- Frame of a 400 g robot car, carrying its nose electronics. Indoor; 6,000 a year.
- Datum: front axle and centre line; x rearward, y to the car's right, mm.
- Gear motors bear on the underside, y ±9.7 to ±28.5. Steel legs 11 × 1 flank each at x −21.5, entering from above; inner legs have 1.1 bosses. Outer bolt heads rise 0.3 above the underside, to y ±31.9.
- Rear axle legs, 11 × 1: x 98, inner faces y ±35.1; M3 at x 98 ± 3.8, y ±30.7.
- M3 posts: (−76.7, 0 and ±5.4), (−28.5, 0), (−5.5, 0), (52.5, 19.1), (52.5, −8.9), (104.5, 24.1), (103.3, −24.1).
- Battery, M3: (29.4, 11.3), (29.4, −18.7).
- Pin rows across: seven at 2.5 pitch, x −57; four at 2.54, x −70.5.
- Two lamps and an infrared pair face forward; motor leads pass through.
- Tyres start at y ±40.6.
- Load: 20 N down at x −67.4, tail held.

The nose needs a circuit, so one routed FR4 board serves as circuit and frame. At 78 mm wide it clears the tyres by 1.6 mm a side.

The outer motor slots run out to the board's edge, because the upper bolt heads stand higher than the underside. The inner slots are wide enough for the legs with their bosses. Between each pair a strip of board remains for the brackets to hook over.

These slots leave 49.5 mm of width. At their rear edge the push gives 20 N × 52 mm ÷ (49.5 × 1.6² / 6) = 49 MPa, which 1.6 mm laminate carries easily.

Inside corners have 0.6 mm radius for the router. Posts and screws get 3.2 mm holes, and soldered pins 1 mm holes. The nose is a 39 mm arc, with the lamps 19.8 mm out on each side and the infrared pair between them. A window at x 52.7 passes the motor leads, and two holes at x 7.5 take a cable tie.

CAD program (build123d, mm):

```python
"""Chassis board."""

from collections import namedtuple
from build123d import *

LEFT, RIGHT = -1, 1
SIDES = (LEFT, RIGHT)
BOARD = 1.6
M3_HOLE = 3.2
WHEEL_R = 21
WHEELBASE = 98
AXLE_Z = WHEEL_R
BOX_Y = 19.1
BOX_HIGH = 22.5
BOX_HALF = 9.4
BOLT_X = -21.5
DECK_Z = AXLE_Z + BOX_HIGH / 2
DECK_TOP = DECK_Z + BOARD
DECK_WIDE, NOSE_X, TAIL_X, ROUTER_R = 78, -89, 117, 0.6
TIE_SLOTS, TIE_SLOT, TIE_Y = (-39, 21), (7, 3.5), 35.5
WIRE_WINDOWS, WIRE_WINDOW, WIRE_Y = (52.7, 80.5), (6, 8.6), 32.4
SLIT_X, SLIT = 39.5, (2.5, 7)
SPARE_HOLES = [(x, s * 24.4) for x in (64.5, 113.5) for s in SIDES]
TAIL_SLOT_AT, TAIL_SLOT = (113.5, 11.7), (3, 4.5)
CABLE_TIE_X = 7.5
CABLE_TIE_Y = 4.2
SHEET = 1
BEND_R = 0.5
LEG_WIDE = 11
FLANGE_HOLES = [(s * 3.8, 4.4) for s in SIDES]
REAR_LEG_Y = 35.1
THREAD_COLLAR = 1.1  # drawn out of the inner motor brackets and tapped for the bolts
TALL_POST = 25
SHORT_POST = 11
MAST_AT = [(-76.7, s * 5.4) for s in SIDES]
LINE_POST_AT = (-76.7, 0)
BREAD_X = -17
BREAD_POSTS = [(s * 11.5, 0) for s in SIDES]
BREAD_Z = DECK_TOP + SHORT_POST
HOLDER_AT = (29.4, -3.7)
HOLDER_SCREWS = [(0, s * 15) for s in SIDES]
UNO_X = 118.5
UNO_WIDE = 53.34
UNO_HOLES = [(66.04, 7.62), (66.04, 35.56), (13.97, 2.54), (15.24, 50.8)]
CONTROLLER_Z = DECK_TOP + TALL_POST
PITCH = 2.54
PIN_HOLE = 1
XH_PITCH = 2.5


def row(count, pitch=PITCH):
    return [((k - (count - 1) / 2) * pitch, 0) for k in range(count)]


class Seat(namedtuple("Seat", "x y turn pins drill", defaults=[PIN_HOLE])):
    """Where a soldered piece stands on its board, its pins and the size of their holes."""

    @property
    def place(self):
        return Location((self.x, self.y, BOARD), self.turn)

    @property
    def holes(self):
        return [tuple((self.place * Pos(*pin)).position)[:2] for pin in self.pins]


LINK_X = -70.5
DECK_SEATS = {
    "nose": Seat(-57, 0, -90, row(7, XH_PITCH)), "link": Seat(LINK_X, 0, 90, row(4)),
    "left lamp": Seat(-75.5, -19.8, -90, row(2)), "right lamp": Seat(-75.5, 19.8, -90, row(2)),
    "emitter": Seat(-82, -3.6, -90, row(2)), "receiver": Seat(-82, 3.6, -90, row(2))}
controller_at = Location((UNO_X, UNO_WIDE / 2, CONTROLLER_Z), 180)
bread_at, holder_at = Pos(BREAD_X, 0, BREAD_Z), Pos(*HOLDER_AT, DECK_TOP)
rear_bracket_at = {s: Location((WHEELBASE, s * REAR_LEG_Y, AXLE_Z), 90 + 90 * s) for s in SIDES}


def plan(place):
    return place.position.X, place.position.Y


TALL_POSTS = [plan(controller_at * Pos(*p)) for p in UNO_HOLES]
BREAD_POSTS_AT = [plan(bread_at * Pos(*p)) for p in BREAD_POSTS]
HOLDER_SCREWS_AT = [plan(holder_at * Pos(*p)) for p in HOLDER_SCREWS]
CABLE_TIE_HOLES = [(CABLE_TIE_X, s * CABLE_TIE_Y) for s in SIDES]
REAR_SCREWS_AT = [plan(rear_bracket_at[s] * Pos(*p)) for s in SIDES for p in FLANGE_HOLES]


def drill_pins(seats):
    """Drills the board that is being built for the pieces on those seats."""
    for seat in seats.values():
        with BuildSketch() as holes:
            with Locations(*seat.holes):
                Circle(seat.drill / 2)
        extrude(holes.sketch, amount=BOARD, mode=Mode.SUBTRACT)


half, bend_room, inner_leg = DECK_WIDE / 2, BEND_R + 0.05, BOX_Y - BOX_HALF - SHEET - THREAD_COLLAR
with BuildPart() as board:
    with BuildSketch() as outline:
        with BuildLine():
            Polyline((NOSE_X + half, -half), (TAIL_X, -half), (TAIL_X, half), (NOSE_X + half, half))
            ThreePointArc((NOSE_X + half, half), (NOSE_X, 0), (NOSE_X + half, -half))
        make_face()
        fillet(outline.vertices().group_by(Axis.X)[-1], 2)
        cut_outs = [((TAIL_X, 0), (8, SLIT[0]))]
        for s in SIDES:
            cut_outs += [((x, s * TIE_Y), TIE_SLOT) for x in TIE_SLOTS]
            cut_outs += [((x, s * WIRE_Y), WIRE_WINDOW) for x in WIRE_WINDOWS]
            cut_outs += [((SLIT_X, s * half), (SLIT[0], 2 * SLIT[1])), ((TAIL_SLOT_AT[0], s * TAIL_SLOT_AT[1]), TAIL_SLOT)]
            # Room for the legs of the outer and inner motor bracket and of the axle bracket
            for x, y0, y1 in ((BOLT_X, BOX_Y + BOX_HALF - bend_room, half + 2), (BOLT_X, inner_leg - bend_room, BOX_Y - BOX_HALF + bend_room),
                              (WHEELBASE, REAR_LEG_Y - bend_room, REAR_LEG_Y + SHEET + bend_room)):
                cut_outs.append(((x, s * (y0 + y1) / 2), (LEG_WIDE + 0.4, y1 - y0)))
        for centre, size in cut_outs:
            with Locations(centre):
                RectangleRounded(*size, ROUTER_R, mode=Mode.SUBTRACT)
    extrude(amount=BOARD)
    with Locations(*MAST_AT, LINE_POST_AT, *TALL_POSTS, *BREAD_POSTS_AT, *HOLDER_SCREWS_AT, *REAR_SCREWS_AT, *SPARE_HOLES, *CABLE_TIE_HOLES):
        Hole(M3_HOLE / 2)
    drill_pins(DECK_SEATS)

result = board.part
```
